Two folding propeller blades must be joined to a motor that turns at up to 5,000 rpm with 4.4 N m and lifts 112 N. The motor's top is a 44 mm flat with a 10 mm shaft end standing 4 mm proud and four M3 threads on a 35 mm circle, at 45° to the blades' line. Each blade root, 18 mm wide and 8.2 mm thick between 1 mm washers, pivots 28 mm from the axis on an 8 mm steel bush held by an M5 screw; a strap supports the bushes' upper ends. Each blade pulls outward with 1.9 kN, and must stop 92° from straight either way. Spray falls on it; 120 a year.

Blade pull is the main load. The hub lies slightly nearer the blade's middle than the strap and takes 51% of it, so it presses a bush on its seat with about 970 N. Lift adds to this: 56 N a blade, some 210 mm beyond the hinge, tips the root upward with 12 N m, and over the 14 mm between the middles of seat and strap that can bring 840 N more. With 1.8 kN in all, a seat 8 mm across and 3.5 mm deep sees about 65 MPa, still easy for milled 6061-T6. Below it, 10.5 mm of metal holds the M5 thread.

The hub is a bar 18 mm wide and 14 mm high, as wide as the blade roots, on a 3 mm flange that takes the four M3 screws. A 10.02 mm bore centres it on the shaft.

Between the hinges a block rises 8 mm higher, beside the blade roots. Its ends stand 18.7 mm from the axis, where a root's flank meets them at 92° either way, so no separate stops are needed. A 12 × 32 mm pocket lightens the block, and a 3 mm cross hole drains it.

CAD program (build123d, mm):

```python
"""Hub."""

import math
from build123d import *

CLEAR = {3: 3.4, 4: 4.5, 5: 5.3, 6: 6.6}                    # clearance holes
SHAFT_D = 10
HUB_SCREW_R, HUB_FLANGE_D, HUB_FLANGE, HUB_T, HUB_W = 17.5, 44, 3, 14, 18
HINGE_Y, HINGE_D, FOLD = 28, 8, 2
HINGE_SEAT = 3.5
STOP_H = 8
HUB_PILOT = SHAFT_D + 0.02
HUB_POCKET, HUB_FLOOR, HUB_DRAIN = (12, 32), 4, 3
STOP_HALF = round(HINGE_Y - HUB_W / 2 * (1 / math.cos(math.radians(FOLD)) + math.tan(math.radians(FOLD))), 1)
UP = (Align.CENTER, Align.CENTER, Align.MIN)
CUT = Mode.SUBTRACT


def polar(r, angle):
    return r * math.cos(math.radians(angle)), r * math.sin(math.radians(angle))


HUB_POINTS = [polar(HUB_SCREW_R, a) for a in (45, 135, 225, 315)]

with BuildPart() as hub:
    with BuildSketch() as plan:
        Circle(HUB_FLANGE_D / 2)
        SlotCenterToCenter(2 * HINGE_Y, HUB_W, rotation=90)
        fillet(plan.vertices().filter_by(lambda v: abs(v.X) < HUB_W and abs(v.Y) < HUB_FLANGE_D / 2), 5.5)
    extrude(amount=HUB_FLANGE)
    with BuildSketch():
        SlotCenterToCenter(2 * HINGE_Y, HUB_W, rotation=90)
    extrude(amount=HUB_T)
    Box(HUB_W, 2 * STOP_HALF, HUB_T + STOP_H, align=UP)  # the folded blades stop against it
    with BuildSketch(Plane.XY.offset(HUB_FLOOR)):
        RectangleRounded(*HUB_POCKET, 5.2)
    extrude(amount=HUB_T + STOP_H, mode=CUT)
    Hole(HUB_PILOT / 2)
    with Locations(Pos(0, 0, HUB_FLOOR + HUB_DRAIN / 2 + 0.5) * Rot(0, 90, 0)):
        Hole(HUB_DRAIN / 2)
    with Locations(*HUB_POINTS):
        Hole(CLEAR[3] / 2)
    with Locations((0, HINGE_Y, HUB_T), (0, -HINGE_Y, HUB_T)):
        CounterBoreHole(2.5, HINGE_D / 2, HINGE_SEAT)

result = hub.part
```
